- Carries a motor pod out from a quadcopter's centre frame; the pod's leads run inside.
- Datum: the inboard end, z outward along the arm.
- Root clamp: 16 mm bore, grips z = 1 to 29, with two opposed tapered pegs at z = 12.
- Pod: 16 mm bore, grips z = 142 to the arm's end at z = 165, with one peg at z = 153 in line with the root's upper peg. All pegs are 2.6 mm at the tip and 3.06 mm at the root, 1.2 mm tall.
- Motor axis at z = 187, which must stand square to the frame. Thrust there: 13 N.
- A plug of 10.2 × 5.2 mm must pass through.
- Aerials clamp round it and must not be screened. Cost matters more than the last gram.
- Dry outdoor use, up to 30 °C. 200 a year.

The bores fix the outside at 16 mm; wall and material are mine. Aluminium and carbon tube both conduct beside the aerials, so I take phenolic laminate tube, which is also cheap.

With a 1 mm wall the bore is 14 mm, and the plug's 11.4 mm diagonal passes. At the root clamp's end the moment is 13 N × 158 mm = 2.05 N m, which over 166 mm³ makes 12 MPa, far below the material's 100 MPa or so. It bends about 1.8 mm at full thrust, as phenolic has only some 7 GPa. That softness is the cost of this choice and needs a vibration test.

The tube is sawn to 165 mm. Both cross holes are drilled and reamed to 3 mm in one jig, through both walls, because any twist between them would tilt the motor.

The part in build123d (millimetres):

```python
"""Arm."""

from build123d import *

DIAGONAL = 500
MOTOR_R = DIAGONAL / 2
TUBE_D, TUBE_WALL = 16, 1
ARM_START, ARM_L = 63, 165
ROOT_R = 75
PEG_HOLE = 3
POD_PEG_X = -34
CUT = Mode.SUBTRACT
TO_X = Rot(0, 90, 0)
ARM_PEGS = (ROOT_R - ARM_START, MOTOR_R + POD_PEG_X - ARM_START)

with BuildPart() as arm:
    with BuildSketch():
        Circle(TUBE_D / 2)
        Circle(TUBE_D / 2 - TUBE_WALL, mode=CUT)
    extrude(amount=ARM_L)
    with Locations(*[Pos(0, 0, z) * TO_X for z in ARM_PEGS]):
        Cylinder(PEG_HOLE / 2, 2 * TUBE_D, mode=CUT)

result = arm.part
```
